Each gripper has two of these soft fingers, which makes 400 a year. A finger must bend round eggs, fruit and bottles 20 to 80 mm across and press with up to 10 N about 39 mm above its seat; the two also pinch small things tip to tip. It stands on a flat seat between two cheeks 20 mm apart and 10 mm high, and is held by two M3 bolts that cross them 12 mm apart, 5 mm above the seat. The tip may reach up to 80 mm above the seat. Grip on smooth, dry surfaces matters, and so does a long life in classroom hands.

A solid soft finger would bend away from the load. Two walls that meet at the tip and are tied by ribs curl toward it, so the face wraps round the part. The finger is 71 mm tall and 27.4 mm across its root, with 2 mm walls and five ribs of 1.7 mm, 10 mm apart. Each full-length rib is a flat S. Twelve low ridges, 0.4 mm high, roughen the gripping face. The width falls from 20 mm at the cheeks to 11 mm at the tip.

TPU stands the bending and tearing. Our printers don't run it, and 400 a year suit a small aluminium mould. It parts on the finger's middle plane, with 2° of draft, so ribs and walls thin toward the sides. The cores of one half reach 2 mm past the middle, so the finger stays on that half and can be ejected there. The gate mark hides under the root.

How hard it presses on small parts depends on its stiffness, and has to be measured.

The model, in CadQuery:

```python
"""Finger. TPU 95A: two walls that meet at the tip, tied by ribs."""

from math import asin, atan2, cos, radians, sin, sqrt, tan
import cadquery as cq

PIVOT_HOLE = 3.2  # an M3 bolt runs in it
FORK_GAP = 20
HOLDER_SEAT, CHEEK_TOP = 6.5, 16.5
HOLE_PITCH = 6
HOLE_Z = 11.5
ROOT_L, ROOT_H = 27.4, CHEEK_TOP - HOLDER_SEAT
FINGER_H, TIP_R, TIP_W = 71, 1.5, 11
WALL_T = 2
RIBS, RIB_FIRST, RIB_PITCH, RIB_T = 5, 20.2, 10, 1.7
RIB_CRANK, RIB_WAVE = 0.2, 0.4  # each rib is a flat S: share of its span and height of each end
RIDGES, RIDGE_FIRST, RIDGE_PITCH, RIDGE_R, RIDGE_H = 12, 12, 5, 2, 0.4
WINDOW_R = 0.5  # corners of the rooms between the ribs
APEX_Z = 74  # where the sides of the last room would meet: its walls thin toward the tip
ROOT_CORE_D = 5  # between the two bolts
DRAFT = 2  # the printers take no TPU, so the finger is moulded; walls and ribs thin toward its sides
SHUT_OFF_Y = -2  # the cores of the ejector half reach past the middle to here, so that the finger stays on them
TIP_Z = FINGER_H - TIP_R
FINGER_SLOPE = atan2(ROOT_L / 2, TIP_Z) - asin(TIP_R / sqrt((ROOT_L / 2) ** 2 + TIP_Z**2))


def side_plane(y):
    """A sketch plane across the two bolts at y: its x is the piece's x, its y the piece's z, and it faces -y."""
    return cq.Plane(origin=(0, y, 0), xDir=(1, 0, 0), normal=(0, -1, 0))


def finger_half(z, inset=0):
    """Half the finger's thickness at height z, measured inset inside its faces."""
    return ROOT_L / 2 - z * tan(FINGER_SLOPE) - inset / cos(FINGER_SLOPE)


def rib_line(z):
    """One face of the rib at height z, from the gripping wall to the back. The last rib is too short for its S."""
    span = finger_half(z, WALL_T)
    if span < WALL_T:
        return [(-span, z), (span, z)]
    low, high, knee = z - RIB_WAVE, z + RIB_WAVE, span * (1 - 2 * RIB_CRANK)
    wave = RIB_WAVE * span / finger_half(RIB_FIRST, WALL_T)
    return [(-finger_half(low, WALL_T), low), (-knee, z + wave / 2), (knee, z - wave / 2), (finger_half(high, WALL_T), high)]


def finger_outline(depth):
    """The finger's section at that depth before its parting plane, where the draft has drawn it in. The gripping face, at -x, is ridged."""
    inset = depth * tan(radians(DRAFT))
    touch = TIP_Z + (TIP_R - inset) * sin(FINGER_SLOPE)
    ridges = [RIDGE_FIRST + k * RIDGE_PITCH - inset * sin(FINGER_SLOPE) for k in range(RIDGES)]
    chord = sqrt(2 * RIDGE_R * RIDGE_H - RIDGE_H**2) * cos(FINGER_SLOPE)

    def face(z):
        return -finger_half(z, inset), z

    def back(z):
        return finger_half(z, inset), z

    outline = cq.Workplane(side_plane(-depth)).moveTo(*face(inset))
    for z in ridges:
        outline = outline.lineTo(*face(z - chord)).radiusArc(face(z + chord), RIDGE_R)
    return (
        outline.lineTo(*face(touch))
        .threePointArc((0, FINGER_H - inset), back(touch))
        .lineTo(*back(inset))
        .close()
        .val()
    )


def finger_blank():
    """The finger without its rooms, parted on its middle plane; it narrows from the root to the tip."""
    half = cq.Solid.makeLoft([finger_outline(0), finger_outline(FORK_GAP / 2)], True)
    side = (
        cq.Workplane("YZ")
        .polyline([(-FORK_GAP / 2, ROOT_H), (-TIP_W / 2, FINGER_H), (-TIP_W / 2, FINGER_H + 1), (-FORK_GAP, FINGER_H + 1), (-FORK_GAP, ROOT_H)])
        .close()
        .extrude(ROOT_L, both=True)
    )
    return cq.Workplane(obj=half).cut(side).mirror("XZ", union=True)


def finger_windows():
    """The rooms between the ribs and the one in the root, where they are narrowest."""
    ribs = [RIB_FIRST + k * RIB_PITCH for k in range(RIBS)]
    floors = [[(-finger_half(ROOT_H, WALL_T), ROOT_H), (finger_half(ROOT_H, WALL_T), ROOT_H)]] + [rib_line(z + RIB_T / 2) for z in ribs]
    roofs = [rib_line(z - RIB_T / 2) for z in ribs] + [[(0, APEX_Z)]]
    windows = []
    for floor, roof in zip(floors, roofs):
        window = cq.Wire.makePolygon([cq.Vector(x, z, 0) for x, z in floor + roof[::-1]], close=True)
        corners = [corner for corner in window.Vertices() if abs(corner.X) > finger_half(corner.Y, WALL_T) - 0.01]
        windows.append(window.fillet2D(WINDOW_R, corners))
    windows.append(cq.Wire.makeCircle(ROOT_CORE_D / 2, cq.Vector(0, HOLE_Z - HOLDER_SEAT, 0), cq.Vector(0, 0, 1)))
    return windows


def finger_rooms(way):
    """The rooms, widening toward the finger's +y side (way = 1) or its -y side (-1). The two bolt holes are drawn right through from +y."""
    growth = (FORK_GAP / 2 - way * SHUT_OFF_Y) * tan(radians(DRAFT))
    inner, outer = side_plane(SHUT_OFF_Y).location, side_plane(way * FORK_GAP / 2).location
    rooms = []
    for window in finger_windows():
        mouth = window.offset2D(growth, "intersection")[0]
        rooms.append(cq.Solid.makeLoft([window.moved(inner), mouth.moved(outer)], True))
    if way > 0:
        for side in (-1, 1):
            start = cq.Vector(side * HOLE_PITCH, -FORK_GAP / 2, HOLE_Z - HOLDER_SEAT)
            rooms.append(cq.Solid.makeCylinder(PIVOT_HOLE / 2, FORK_GAP, start, cq.Vector(0, 1, 0)))
    return cq.Compound.makeCompound(rooms)


finger = finger_blank()
for way in (1, -1):
    finger = finger.cut(finger_rooms(way))

result = finger
```
